- Carries one motor of a quadcopter. 4,000 needed a year.
- Datum: craft centre; x along the arm, y across it toward the craft's long axis, in mm.
- Motor at x = 112.5: four M3 x 8 screws from below on a 16 circle, at 45 degrees to the arm, with 3 of thread in the motor's foot. A tool reaches the shaft's end through a 7 hole. The spinning bell is 27.8 across and needs shielding from head-on hits.
- Root: lies between two flat plates that cover it to x = 37. M3 screws at (32, 0) and (28.7, 12).
- An M3 board screw stands at (21.5, 2.1), or at (14.1, 1.4) with small boards. The arm must slide outward past it.
- The neighbouring arms begin at the craft's two centre planes, 39.5 and 50.5 degrees from this arm's axis.
- Loads: 16 N upward at the motor; 150 N at the tip, up or down, without a lasting bend.
- Must be light. No fibre laminates.

The tip load decides the alloy, and the motor screws decide the thickness: 8 mm less 3 mm of thread leaves 5 mm. The arm is routed from 7075-T6 plate.

It tapers from just under 12 mm at the root to 9.7 mm at the neck, then widens to nearly 22 mm under the motor. A flute 4 mm deep in the underside saves weight. It is narrow near the root, where the moment is highest. The section that yields first, at x = 84, has 17.4 mm3; with a 49 mm lever and 500 MPa yield it bends at 177 N.

Beyond the motor a pointed guard with a small window ends at 133 mm, 6.5 mm past the bell. At the root, an ear takes the second screw, and faces 0.15 mm from the centre planes stop the arm from swivelling. A 4.2 mm slot, open at the root, passes both board screw positions. The motor screws keep full-thickness lands.

CAD program (FreeCAD, mm):

```python
"""Arm. Rear left and front right."""

import math
import FreeCAD as App
import Part
from FreeCAD import Vector

ARM_T = 5
MID_AT = (14.5, 27.5)
M3_CLEAR = 3.2
STACK_PITCH, SMALL_PITCH = 30.5, 20  # standard flight stack patterns
REACH, ARM_ANGLE = 112.5, 39.5
ARM_BOLT = 32
ROOT_GAP, ROOT_NOTCH = 0.15, 4.2
ARM_SIDE = [(38, 6, 3), (90, 4.7, 40), (106, 9.5, 12), (116, 11, 2), (121, 7.8, 6), (128, 5.6, 2)]
ARM_TIP = (133.5, 0, 1.5)
ARM_WINDOW = [(121.5, -4.3, 1.3), (129, 0, 1.3), (121.5, 4.3, 1.3)]
ARM_EAR = [(18, 31.5, 3), (10.5, 31.5, 3), (10.5, 23, 4)]  # in the frame's plan
MOTOR_PCD, MOTOR_RELIEF = 16, 7  # standard 16 x 16 motor pattern
ARM_FLOOR = 1
POCKET_CORNER = 1.3
ARM_FLUTE = [(42, 2, 1.9), (88, 3.3, 20), (102, 6.3, POCKET_CORNER), (103.5, 2.4, 3), (110, 2.4, 3), (110, 8.5, POCKET_CORNER),
             (115, 9.2, POCKET_CORNER), (115, 2.4, 3), (120, 2.4, POCKET_CORNER)]  # the half at +y
ROOT_POCKETS = [[(8, -4.9), (26, -4.6), (26, -1.6), (8, -1.6)], [(10, 5), (25, 5), (24, 10), (10, 7.7)]]
UP = Vector(0, 0, 1)


def turned(x, y, angle):
    c, s = math.cos(math.radians(angle)), math.sin(math.radians(angle))
    return x * c - y * s, x * s + y * c


def forward(corners):
    return [(x, -y, r) for x, y, r in corners]


def rounded(corners):
    """Face of a polygon whose corners (x, y, radius) are filleted."""
    points = [Vector(x, y, 0) for x, y, radius in corners]
    arcs = []
    for i, (x, y, radius) in enumerate(corners):
        corner = points[i]
        back = (points[i - 1] - corner).normalize()
        ahead = (points[(i + 1) % len(points)] - corner).normalize()
        half = back.getAngle(ahead) / 2
        setback = radius / math.tan(half)
        middle = corner + (back + ahead).normalize() * (radius / math.sin(half) - radius)
        arcs.append((corner + back * setback, middle, corner + ahead * setback))
    edges = []
    for arc, following in zip(arcs, arcs[1:] + arcs[:1]):
        edges.append(Part.Arc(*arc).toShape())
        edges.append(Part.LineSegment(arc[2], following[0]).toShape())
    return Part.Face(Part.Wire(edges))


def hole(x, y, diameter):
    return Part.makeCylinder(diameter / 2, ARM_T, Vector(x, y, 0))


def arm_pockets():
    return [ARM_FLUTE + forward(ARM_FLUTE[::-1])] + [[(x, y, POCKET_CORNER) for x, y in corners] for corners in ROOT_POCKETS]


in_arm = lambda corners: [(*turned(x, y, -ARM_ANGLE), r) for x, y, r in corners]
butt = [(ROOT_GAP, 11, 1), (ROOT_GAP, 7, 1), (6, ROOT_GAP, 1), (10, ROOT_GAP, 1)]
bolts = [(ARM_BOLT, 0), turned(*MID_AT, -ARM_ANGLE)]
outer, inner = (turned(pitch / 2, pitch / 2, -ARM_ANGLE) for pitch in (STACK_PITCH, SMALL_PITCH))
notch = (outer[1] + inner[1]) / 2

arm = rounded(forward(ARM_SIDE[1:]) + [ARM_TIP] + ARM_SIDE[::-1] + in_arm(ARM_EAR + butt)).extrude(UP * ARM_T)
arm = arm.cut(rounded(ARM_WINDOW).extrude(UP * ARM_T))

# the screws of both stack patterns pass this notch, so an arm pulls out with the stack left in place
low, high = notch - ROOT_NOTCH / 2, notch + ROOT_NOTCH / 2
sides = Part.makePolygon([Vector(outer[0], high, 0), Vector(0, high, 0), Vector(0, low, 0), Vector(outer[0], low, 0)])
end = Part.Arc(Vector(outer[0], low, 0), Vector(outer[0] + ROOT_NOTCH / 2, notch, 0), Vector(outer[0], high, 0)).toShape()
arm = arm.cut(Part.Face(Part.Wire(sides.Edges + [end])).extrude(UP * ARM_T))

for x, y in bolts:
    arm = arm.cut(hole(x, y, M3_CLEAR))
arm = arm.cut(hole(REACH, 0, MOTOR_RELIEF))
for angle in (45, 135, 225, 315):
    x, y = turned(MOTOR_PCD / 2, 0, angle)
    arm = arm.cut(hole(REACH + x, y, M3_CLEAR))

for pocket in arm_pockets():
    arm = arm.cut(rounded(pocket).extrude(UP * (ARM_T - ARM_FLOOR)))

result = arm.removeSplitter()
Part.show(result)
```
